- Sloping top cover of a robot's body, under its touch screen.
- Datum: the plane of the body's upper rim, tilted 13.5° down to the front; origin on the body's axis, y rearward.
- Body rim: a full oval of about 381 × 378 mm, 3 mm thick.
- A steel screen bracket lies 41 mm above that plane. Four M5 screws at x = ±45, y = −75 and −25 clamp the cover to it; a 24 mm cable way is at y = −50.
- A 2 mm acrylic top panel is bonded on the cover's flat, and the four screws pass through it too. Two 50 mm speakers are bonded under its grilles at x = ±100, y = −50, and reach down through the cover.
- A removable front panel and a trim piece bonded above it, both 130 mm wide, fill the front of the shoulder back to y = −117.
- A truly upright collar, 193 × 95 mm, passes through, 104 mm behind the body's axis.
- The bracket takes the screen's load.
- Drips and wiping; 120 a year.

Starting from the bracket at 41 mm, a 3 mm wall puts the top at 44 mm. The four screws then clamp the sheet flat against steel, and it carries little bending from the screen.

The shape is a shallow dish of formed ABS. The sides run in from the body's rim to a flat of 282 × 243 mm, far more slope than the tool needs. The rim is trimmed flat and bonded to the body.

The openings are cut in two settings, because the collar is upright while the cover is tilted. The collar's way leaves 0.2 mm for glue. The notch for the front panel and its trim runs through the whole shoulder, so the panel can come away forward. Speaker holes are 52 mm and screw holes 5.5 mm.

The part in CadQuery (millimetres):

```python
"""Deck. Built in the deck's plane."""

import math
import cadquery as cq

WALL = 3  # formed ABS covers
BOND = 0.2  # glue line
SEAM = 0.1  # room for the scatter of a trimmed edge
BODY_ROWS = [
    (214, 269, -260, 260, 2.7), (250, 245, -240, 241, 2.7), (290, 220, -219, 217, 2.8), (320, 209, -209, 207, 2.85), (360, 204, -202, 204, 2.85),
    (440, 202, -200.5, 202, 2.85), (540, 201, -200, 200, 2.85), (720, 197.5, -196.5, 196, 2.82), (810, 195.7, -193.5, 193, 2.8), (880, 193.5, -184, 189, 2.75),
    (990, 185, -156, 182, 2.7)]
FASCIA_HALF = 65
DECK_TILT, DECK_Z = 13.5, 923
DECK = cq.Location((0, 0, DECK_Z), (1, 0, 0), DECK_TILT)  # plane of the deck's seam
DECK_H = 44
DECK_TOP_ROW = (141, -137, 106, 3.1)
NECK_Y = -50
NECK_SCREWS = [(x, NECK_Y + y) for y in (-25, 25) for x in (-45, 45)]
NECK_BORE = 24  # cable way
MAST_Y = 104
MAST_W = 180
MAST_D = 82
MAST_FACE = 106
MAST_SIDE = 58
COLLAR_PLAY = 1.5
COLLAR_WALL = 5
CLEAR = {3: 3.4, 4: 4.5, 5: 5.5, 6: 6.6}  # ISO 273 medium


def row_at(rows, z):
    """The row at any height, on curves that pass through the given rows and never overshoot them."""
    def rate(i):
        return [(b - a) / (rows[i + 1][0] - rows[i][0]) for a, b in zip(rows[i][1:], rows[i + 1][1:])]

    def slope(i):
        return [2 * p * q / (p + q) if p * q > 0 else 0 for p, q in zip(rate(max(i - 1, 0)), rate(min(i, len(rows) - 2)))]

    if not rows[0][0] < z < rows[-1][0]:
        end = 0 if z <= rows[0][0] else len(rows) - 1
        return [v + s * (z - rows[end][0]) for v, s in zip(rows[end][1:], slope(end))]
    k = max(i for i, row in enumerate(rows) if row[0] <= z)
    h = rows[k + 1][0] - rows[k][0]
    t = (z - rows[k][0]) / h
    return [(1 + 2 * t) * (1 - t) ** 2 * a + t * (1 - t) ** 2 * h * p + t * t * (3 - 2 * t) * b + t * t * (t - 1) * h * q
            for a, b, p, q in zip(rows[k][1:], rows[k + 1][1:], slope(k), slope(k + 1))]


def oval(row, angle, z):
    """A point of a full oval; the angle runs from the front (0) over the robot's left (90) to the rear (180)."""
    half, front, rear, fullness = row
    s, c = math.sin(math.radians(angle)), -math.cos(math.radians(angle))
    r = (abs(s) ** fullness + abs(c) ** fullness) ** (-1 / fullness)
    return cq.Vector(half * r * s, (front + rear) / 2 + (rear - front) / 2 * r * c, z)


def deck_rim(angle):
    """Where the body meets the deck's plane, in that plane."""
    z = DECK_Z
    for _ in range(4):
        p = oval(row_at(BODY_ROWS, z), angle, z)
        z = DECK_Z + p.y * math.tan(math.radians(DECK_TILT))
    return cq.Vector(p.x, p.y / math.cos(math.radians(DECK_TILT)), 0)


def deck_skin(z, angle):
    t = z / DECK_H
    rim, top = deck_rim(angle), oval(DECK_TOP_ROW, angle, 0)
    return rim + (top - rim) * (0.65 * t + 0.35 * t * t) + cq.Vector(0, 0, z)


def normal(skin, z, angle):
    return (skin(z, angle + 0.1) - skin(z, angle - 0.1)).cross(skin(z + 0.1, angle) - skin(z - 0.1, angle)).normalized()


def under(skin, z, angle, depth):
    """(x, y) of the point at height z that lies depth under the skin."""
    h = z
    for _ in range(3 if depth else 0):
        n = normal(skin, h, angle)
        h = z + depth * n.z
    p = skin(h, angle) - n * depth if depth else skin(z, angle)
    return round(p.x, 6), p.y


def outline(skin, z, depth=0):
    points = [under(skin, z, 180 + 9 * k, depth) for k in range(40)]
    return cq.Workplane("XY", origin=(0, 0, z)).spline(points, periodic=True, makeWire=True).val()


def steps(start, stop, count):
    return tuple(start + (stop - start) * k / count for k in range(count + 1))


def filled(skin, heights, depth=0):
    """All that lies depth under the skin or deeper."""
    return cq.Workplane(obj=cq.Solid.makeLoft([outline(skin, z, depth) for z in heights]))


def both(v):
    return -v, v


SPEAKERS = [(x, NECK_Y) for x in both(100)]
SPEAKER_HOLE = 52
FASCIA_STOP = -117  # in the deck's plane, under the top panel


def deck_wall(outer, inner, low=0):
    return filled(deck_skin, steps(low, DECK_H - outer, 5), outer).cut(
        filled(deck_skin, steps(low - 1, DECK_H - inner, 5), inner))


def fascia_notch(height):
    return (
        cq.Workplane("XY", origin=(0, FASCIA_STOP - 60, 0))
        .rect(2 * FASCIA_HALF, 120)
        .extrude(height)
        .edges("|Z")
        .fillet(9)
    )


def collar_room(grow):
    """The upright way of the collar, seen from the deck's plane."""
    # plan of the mast that slides in the collar: flat faces, bevels and flat flanks
    corners = [(MAST_FACE / 2, -MAST_D / 2), (MAST_W / 2, -MAST_SIDE / 2), (MAST_W / 2, MAST_SIDE / 2), (MAST_FACE / 2, MAST_D / 2)]
    gap = COLLAR_PLAY + COLLAR_WALL + grow
    room = (
        cq.Workplane("XY", origin=(0, MAST_Y, 900))
        .polyline(corners + [(-x, -y) for x, y in corners])
        .close()
        .offset2D(gap, "intersection")
        .extrude(150)
        .edges("|Z")
        .fillet(5 + gap)
    )
    return cq.Workplane(obj=room.val().moved(DECK.inverse))


def drill_down(points, d, top, depth):
    return cq.Workplane("XY", origin=(0, 0, top)).pushPoints(points).circle(d / 2).extrude(-depth)


result = (
    deck_wall(0, WALL)
    .cut(drill_down(NECK_SCREWS, CLEAR[5], DECK_H + 1, WALL + 2))
    .cut(drill_down([(0, NECK_Y)], NECK_BORE, DECK_H + 1, WALL + 2))
    .cut(drill_down(SPEAKERS, SPEAKER_HOLE, DECK_H + 1, WALL + 2))
    .cut(cq.Workplane("XY", origin=(0, 0, SEAM)).rect(500, 500).extrude(-10))
    .cut(fascia_notch(DECK_H + 1))
    .cut(collar_room(BOND))
)
```
